We need 2,000 pistons a year for an air gripper. Each slides 3.2 mm in an 11.1 mm anodised bore and pushes a 2.5 mm drive pin that crosses the bore at right angles. Take the pin's axis as datum. The pin may sit up to 0.3 mm to either side of the bore's axis. It enters through a slot in the bore wall which, over the stroke, reaches 4.65 mm each way from the pin; no pressure may get to that slot. Fixed stops meet the piston 7.2 mm inward and 6.9 mm outward of the pin. Air is 0.5 to 7 bar on either end, and the piston must still start at 0.5 bar. A 4 x 2 mm magnet has to face the sensors, square to pin and bore. The fitters must be able to hold the piston at the right angle from its outer end, and pull it out there. Up to 80 °C.

The stops fix the length at 14.1 mm. I turn the piston from 6061, 11.0 mm in diameter, and anodise it. At 7 bar it pushes with 68 N, but at 0.5 bar with only 4.8 N, so the seals must hardly drag.

Each end has a groove 1.15 wide on a 9 mm root for a 9.5 x 1 O-ring. The ring is 0.4 larger than the bore and doesn't touch the root; the air seats it on the flank. The grooves start 5.25 mm from the pin, 0.6 beyond the slot's reach.

The cross slot is 2.55 mm along the travel, for little lost motion, and 3.1 across, which gives the pin its 0.3 mm each way. Its mouths are chamfered so that the pin finds its way in. The magnet is glued into a 4.1 mm pocket. An M3 thread in the outer end takes a setting rod, and a 1.5 mm hole takes the rod's peg and fixes the angle.

CAD program (build123d, mm):

```python
"""Piston. A spool along x about the drive pin's slot, with a seal at each end and a pocket for the magnet; its outer end is +x"""

import math
from build123d import *

PLAY = 0.05  # turned or reamed running fit
SEAL_PLAY = 0.1  # of the pistons, with room for the anodising
EDGE = 0.2  # broken edge
DRILL_POINT = 140
PITCH = {1.6: 0.35, 2: 0.4, 3: 0.5, 5: 0.8}  # ISO 261 coarse threads
STROKE = 3.2  # of each jaw
BORE_D = 11.1
SLOT_OVERRUN = 0.2
PIN_D = 2.5
PIN_LEAD = 0.5
PISTON_D, INNER_LAND, OUTER_LAND = BORE_D - SEAL_PLAY, 0.8, 0.5
PISTON_GLAND = 1.15
PISTON_ROOT = 9
SEAL_RESERVE = 0.6  # from groove to slot at the ends of the stroke
SEAL_X = STROKE + PIN_D / 2 + SLOT_OVERRUN + SEAL_RESERVE + PISTON_GLAND / 2
PISTON_INNER, PISTON_OUTER = SEAL_X + PISTON_GLAND / 2 + INNER_LAND, SEAL_X + PISTON_GLAND / 2 + OUTER_LAND  # its ends, from the drive pin
YOKE_W, YOKE_L = PIN_D + PLAY, PIN_D + 0.6  # the piston's cross slot lets the pin float sideways
PULLER_M, PULLER_DEPTH = 3, 3  # a setting rod screws in to place and to draw the piston
CLOCK_D, CLOCK_Y, CLOCK_DEPTH = 1.5, 3.1, 1.5  # the rod's peg turns the slot in line with the pin and the magnet to the sensors
MAGNET_Y = 3
MAGNET_POCKET = 4.1
UNDERSIDE = (180, 0, 0)
PORT_SIDE = (-90, 0, 0)
ENDS = {-1: (0, -90, 0), 1: (0, 90, 0)}
STANDING = (Align.CENTER, Align.CENTER, Align.MIN)


def drill_depth(m, thread):
    """A blind tap needs two pitches of hole under it."""
    return thread + 2 * PITCH[m]


def point_depth(d):
    return d / 2 / math.tan(math.radians(DRILL_POINT / 2))


def turned(outline):
    """The solid that a list of (radius, z) sweeps about z."""
    with BuildPart() as solid:
        with BuildSketch(Plane.XZ) as section:
            with BuildLine():
                Polyline(*outline, close=True)
            make_face()
        revolve(section.sketch, axis=Axis.Z)
    return solid.part


def stepped_hole(*steps, lead=0.0, pointed=True):
    """A hole down from z = 0 in (diameter, depth) steps, with a chamfered mouth and the drill's point."""
    outline, top = [(0, 0)] + [(steps[0][0] / 2 + lead, 0)] * (lead > 0), lead
    for d, depth in steps:
        outline += [(d / 2, -top), (d / 2, -depth)]
        top = depth
    return turned(outline + [(0, -top - pointed * point_depth(steps[-1][0]))])


def tapped_hole(m, thread, drill=None, lead=EDGE / 2):
    """With a drill depth of its own it has a flat floor."""
    return stepped_hole((m, thread), (m - PITCH[m], drill or drill_depth(m, thread)), lead=lead, pointed=not drill)


def flared_slot(length, width, flare, angle, depth):
    """A slot along x, down from z = 0, whose mouth is chamfered at that angle to its walls."""
    with BuildPart() as slot:
        with BuildSketch() as mouth:
            SlotOverall(length + 2 * flare, width + 2 * flare)
        extrude(mouth.sketch, amount=-flare / math.tan(math.radians(angle)), taper=angle)
        with BuildSketch() as throat:
            SlotOverall(length, width)
        extrude(throat.sketch, amount=-depth)
    return slot.part


with BuildPart() as piston:
    with BuildSketch(Plane.YZ.offset(-PISTON_INNER)):
        Circle(PISTON_D / 2)
    extrude(amount=PISTON_INNER + PISTON_OUTER)
    chamfer(piston.edges().filter_by(GeomType.CIRCLE), EDGE)
    with BuildSketch(Plane.XY):
        with Locations((-SEAL_X, PISTON_ROOT / 2), (SEAL_X, PISTON_ROOT / 2)):
            Rectangle(PISTON_GLAND, PISTON_D / 2, align=(Align.CENTER, Align.MIN))
    revolve(axis=Axis.X, mode=Mode.SUBTRACT)
    yoke = flared_slot(YOKE_L, YOKE_W, PIN_LEAD, 45, PISTON_D / 2)
    with Locations(*[turn * Pos(Z=PISTON_D / 2) * Rot(Z=90) for turn in (Rot(), Rot(*UNDERSIDE))]):
        add(yoke, mode=Mode.SUBTRACT)
    with Locations(Location((0, MAGNET_Y, 0), PORT_SIDE)):
        Cylinder(MAGNET_POCKET / 2, PISTON_D, align=STANDING, mode=Mode.SUBTRACT)
    puller, clock = tapped_hole(PULLER_M, PULLER_DEPTH), stepped_hole((CLOCK_D, CLOCK_DEPTH), lead=EDGE)
    with Locations(Location((PISTON_OUTER, 0, 0), ENDS[1])):
        add(puller, mode=Mode.SUBTRACT)
    with Locations(Location((PISTON_OUTER, CLOCK_Y, 0), ENDS[1])):
        add(clock, mode=Mode.SUBTRACT)

result = piston.part
```
